- Carries 250 A from a switch's upper terminal to the fixed contact of one pole, and 3.6 kA for 1 s. Four per switch, 200,000 a year.
- Datum: mounting face (d forward) and rotor axis (v outward).
- Terminal: face for the customer's bar at d 19, on a pedestal ending at d 16; M8 bolt at v 71, 8 N m.
- Contact: an 8 x 8 x 2 mm tip is brazed on at d 15, v 27, facing forward. From there the current returns toward v 0 through a moving bridge.
- The arc must be driven outward, into a chute between v 25 and 49.
- A post at v 55, top d 16, has a 2.4 mm screw pilot.
- The chamber is 26.7 mm wide at its floor, d 3, and ends at v 80.
- The closing contact strikes with about 1.3 kN. An insulating prop can stand behind the tip.

One bar from terminal to contact avoids a joint that would add heat. I bend it from flat copper, 26 x 3 mm, which nearly fills the chamber's width. The weakest section before the terminal is at the 3.3 mm screw hole: (26 - 3.3) x 3 = 68 mm², or 3.7 A/mm². One second at 3.6 kA warms copper by about (3,600 / 68)² / 200 = 14 K.

Under the tip the bar folds back into a U. Current in the front arm then runs opposite to that in the bridge, and the field pushes the arc into the chute.

The U fits exactly between the floor at d 3 and the tip's seat at d 15: two thicknesses and a 6 mm gap. Its inside radius is therefore 3 mm, one thickness, which soft copper bends to without cracking.

The front arm can't take the closing blow alone. From the tip's middle to the start of the bend is 6 mm, so the stress there is 1,300 x 6 / (26 x 3² / 6) = 200 MPa, and soft copper yields at about 60 MPa. The insulating prop must therefore fill the 6 mm gap behind the tip, and carry the blow to the rear arm and the floor.

A 60° ramp lifts the bar to the terminal level. Silver plating follows the brazing, and keeps the terminal joint's resistance low.

CAD program (build123d, mm):

```python
"""Line conductor."""

from math import cos, radians, sin
from build123d import *

FLOOR = 3
TERMINAL, PAD, BOLT_HOLE, PAD_END = 71, 19, 8.4, 78.5  # M8 terminals at 8 N m, for lugs and for bars to 25 wide that end 12.5 past the bolt
BAR_T, BAR_W, BAR_R = 3, 26, 4.5
U_CENTRE = 21
RUNNER_END = 33
JOGGLE = 60
LINE_SCREW = 55
U_TOP = FLOOR + 2 * BAR_R + BAR_T
RAMP = (PAD - BAR_T - FLOOR - 2 * BAR_R * (1 - cos(radians(JOGGLE)))) / sin(radians(JOGGLE))
RAMP_END = RUNNER_END + 2 * BAR_R * sin(radians(JOGGLE)) + RAMP * cos(radians(JOGGLE))
LINE_BAR = (BAR_T, BAR_W, BAR_R, (RUNNER_END, U_TOP - BAR_T / 2),
            [(RUNNER_END - U_CENTRE, 180), (RUNNER_END - U_CENTRE, JOGGLE), (RAMP, -JOGGLE), (PAD_END - RAMP_END, 0)])
SCREW_HOLE = 3.3


def bar(thickness, width, radius, start, moves):
    with BuildPart() as part:
        with BuildLine() as path:
            point, way = Vector(start), Vector(-1, 0)
            for straight, bend in moves:
                edge = Line(point, point + way * straight)
                if bend:
                    edge = JernArc(edge @ 1, way, radius, bend)
                point, way = edge @ 1, edge % 1
        with BuildSketch(Plane(start, (0, 1, 0), (1, 0, 0))):
            Rectangle(thickness, width)
        sweep(path=path.wire())
    return Plane.YZ * part.part


with BuildPart() as conductor:
    add(bar(*LINE_BAR))
    for v, d in ((TERMINAL, BOLT_HOLE), (LINE_SCREW, SCREW_HOLE)):
        with Locations((0, v, PAD)):
            Hole(d / 2)

result = conductor.part
```
